- Carries an action camera on top of a drone's camera cage, and houses the satellite receiver with a view of the sky.
- Datum: axis of the cage's rear cross post; mm.
- Cross posts: Ø3.5, running across the craft. The front one is 28 ahead and 8 higher. They are pushed in from the side.
- Cage walls: 24 apart, their tops sloping down 20° rearward. The slope begins 22.5 ahead of the datum and passes 4 above it. At the front the tops turn inward as a brow, which starts 18.5 ahead of the datum and leaves a gap of 16 from 24 ahead onward.
- Frame plate: top face 6.3 below the datum.
- Camera: standard joint of three prongs 3 thick with 3.2 gaps, 15 mm round ends, M5 bolt. An M5 thin nut, 8 across flats and 2.5 thick, must stay captive.
- Satellite module: 15 × 15 × 5, fitted from below; its lead leaves downward.
- Load: 160 g at 4 g, 6.5 N down at the bolt. Vibration should be softened.
- Dry weather, 0 to 45 °C.
- 1,500 a year.

A soft but tough material can grip the posts, hold nut and module without screws, and damp vibration. I choose TPU, injection moulded, with side slides for the cross holes.

The post holes are 3.1 mm for 3.5 mm posts, so the mount can't rattle. The bolt lies 8.5 mm above the sloping top and about 5 mm behind the rear post. The load overhangs that post, so the heel reaches the frame plate with 0.2 mm of press and takes a share.

Two prongs are 3 mm thick. The third is 5.3 mm, to hold the nut in a pocket that is 0.2 mm tight a side, behind a 0.5 mm lip.

The module's pocket opens downward under a 1.5 mm roof, which lets the signal through. It is also 0.2 mm tight a side, and two barbs overhang the module by 0.5 mm. Further pockets thin the walls behind the module. The block between the module and the front post is still 6 mm thick, four times the roof, and will sink in moulding: it needs a pocket of its own from below, 2 mm wide and 4 mm deep, before the mould is cut. The walls at the module's two sides are 4.6 mm thick, three times the roof, and will sink too: along the module, each must also be cut back by 2.2 mm on its outside, from below up to 2 mm under the top. That leaves 2.4 mm, which still carries the barbs.

CAD program (CadQuery, mm):

```python
"""Action mount, drawn along the cage's slope: the origin lies on the sloping top, y runs down it to the rear and z stands square to it.

The rear post's axis, the brief's datum, is at y = -1.3, z = -3.8. DECK, TOP, BROW, CROSS_POSTS and MOUNT_Y are in the craft's level frame (y rearward, z up),
where that axis is at (-55.5, 44.3).
"""

import math
import cadquery as cq

DECK = 34.5
PLATE_T = 3.5
TOP = DECK + PLATE_T
DRAFT = 1
CAGE_IN = 12
BROW_IN = 8
CAGE_SLOPE = 20
BROW = (-78, 56.5)
CROSS_POSTS = [(-83.5, 52.3), (-55.5, 44.3)]
CROSS_POST_D = 3.5
MOUNT_Y, MOUNT_T, MOUNT_BACK, MOUNT_FRONT = -53, 6.5, 11, -36
PRONG_T, PRONG_GAP, PRONG_R, PRONG_H, NUT_PRONG, BOLT_HOLE = 3, 3.2, 7.5, 8.5, 5.3, 5.2  # action camera standard, M5
PLINTH, PLINTH_H = (22.4, 19.4), 0.8
NUT_AF, NUT_T = 8, 2.5  # ISO 4035 M5
MOUNT_GRIP, MOUNT_LIP = 0.2, 0.5  # how much the mount is tight a side, and how far its lips overhang
GPS_AT, GPS, MOUNT_CORED = -15.5, (15, 5), [(5.2, 5), (-5.6, 1.6)]


def tan(degrees):
    return math.tan(math.radians(degrees))


def symmetric(half):
    """The corners of a whole outline from those of its +x half."""
    return half + [(-p[0], *p[1:]) for p in reversed(half) if p[0]]


def rounded(outline, corners):
    """A closed outline on a workplane through corners (x, y) or (x, y, radius)."""
    points = [cq.Vector(c[0], c[1]) for c in corners]
    for k, (corner, p) in enumerate(zip(corners, points)):
        back, on = (points[k - 1] - p).normalized(), (points[(k + 1) % len(points)] - p).normalized()
        r, half = corner[2] if len(corner) > 2 else 0, back.getAngle(on) / 2
        start = p + back * (r / math.tan(half))
        outline = outline.lineTo(start.x, start.y) if k else outline.moveTo(start.x, start.y)
        if r:
            middle = p + (back + on).normalized() * (r * (1 / math.sin(half) - 1))
            outline = outline.threePointArc(middle, p + on * (r / math.tan(half)))
    return outline.close()


def rounded_rect(width, height, radius):
    return cq.Sketch().rect(width, height).vertices().fillet(radius)


def side_view(x):
    return cq.Workplane("YZ", origin=(x, 0, 0))


def cage_top(y):
    """Height of the cage's sloping back."""
    return BROW[1] - (y - BROW[0]) * tan(CAGE_SLOPE)


MOUNT_PLACE = cq.Location((0, MOUNT_Y, cage_top(MOUNT_Y)), (1, 0, 0), -CAGE_SLOPE)
MOUNT_POSTS = [(MOUNT_PLACE.inverse * cq.Location((0, y, z))).toTuple()[0][1:] for y, z in CROSS_POSTS]
NUT_SEAT = PRONG_T / 2 + PRONG_GAP + NUT_PRONG - MOUNT_LIP - NUT_T


def mount_cores():
    """What the side cores form: the post holes, the bolt hole and the nut's pocket with its lip."""
    cores = side_view(0).pushPoints(MOUNT_POSTS).circle(CROSS_POST_D / 2 - MOUNT_GRIP).extrude(CAGE_IN + 1, both=True)
    cores = cores.union(side_view(0).center(0, PRONG_H).circle(BOLT_HOLE / 2).extrude(CAGE_IN + 1, both=True))
    for less, length in ((MOUNT_GRIP, NUT_T), (MOUNT_LIP, CAGE_IN + 1 - NUT_SEAT)):
        over_corners = (NUT_AF - 2 * less) / math.cos(math.radians(30))
        cores = cores.union(side_view(NUT_SEAT).center(0, PRONG_H).polygon(6, over_corners).extrude(length))
    return cores


def mount_pockets():
    """The pocket of the satellite module, and two that thin the walls behind it."""
    pockets = (
        cq.Workplane("XY", origin=(0, GPS_AT, GPS[1] - MOUNT_T))
        .placeSketch(rounded_rect(GPS[0] - 2 * MOUNT_GRIP, GPS[0] - 2 * MOUNT_GRIP, 0.5))
        .extrude(-GPS[1] - 1, taper=-0.5)
    )
    for y, wide in MOUNT_CORED:
        pockets = pockets.union(
            cq.Workplane("XY", origin=(0, y, -2.5))
            .placeSketch(rounded_rect(GPS[0] + 2, wide, 0.7))
            .extrude(-MOUNT_T, taper=-DRAFT)
        )
    return pockets


def mount_body():
    """Its heel is pressed onto the main plate, and two barbs keep the satellite module in."""
    brow, plate = (v / math.cos(math.radians(CAGE_SLOPE)) for v in (BROW[0] - MOUNT_Y, TOP - MOUNT_GRIP - cage_top(MOUNT_Y)))
    heel = [((-MOUNT_T - plate) / tan(CAGE_SLOPE), -MOUNT_T), (MOUNT_BACK, plate + MOUNT_BACK * tan(CAGE_SLOPE))]
    barb = [(GPS[0] / 2 - MOUNT_LIP, -MOUNT_T), (GPS[0] / 2 + 2, -MOUNT_T), (GPS[0] / 2 + 1.8, -MOUNT_T - 1.2), (GPS[0] / 2 + 0.2, -MOUNT_T - 1.2)]
    side = [(MOUNT_BACK, 0, 1), (brow, 0, 5), (MOUNT_FRONT, -4, 0.6), (MOUNT_FRONT, -6.7), (-33.5, -8.6, 1), (-30, -8.6, 2), (-26, -MOUNT_T, 2), *heel]
    plan = symmetric([(BROW_IN - 0.2, MOUNT_FRONT - 1), (BROW_IN - 0.2, -26.4, 2), (CAGE_IN - 0.1, -20.6, 2), (CAGE_IN - 0.1, 6, 2), (CAGE_IN - 2.5, MOUNT_BACK + 1)])
    prong = [(-PRONG_R - 0.6, -1), (PRONG_R + 0.6, -1), (PRONG_R, PRONG_H + PRONG_R, PRONG_R), (-PRONG_R, PRONG_H + PRONG_R, PRONG_R)]
    outer = PRONG_T / 2 + PRONG_GAP

    body = rounded(side_view(0), side).extrude(CAGE_IN, both=True)
    body = body.intersect(rounded(cq.Workplane("XY"), plan).extrude(12, both=True))
    body = body.union(cq.Workplane("XY").placeSketch(rounded_rect(*PLINTH, 3)).extrude(PLINTH_H, taper=20))
    for x, thick in ((-outer - PRONG_T, PRONG_T), (-PRONG_T / 2, PRONG_T), (outer, NUT_PRONG)):
        body = body.union(rounded(side_view(x), prong).extrude(thick))
    body = body.cut(mount_pockets())
    for hand in (1, -1):
        body = body.union(
            cq.Workplane("XZ", origin=(0, GPS_AT, 0))
            .polyline([(hand * x, z) for x, z in barb])
            .close()
            .extrude(GPS[0] / 4, both=True)
        )
    return body


result = mount_body().cut(mount_cores())
```
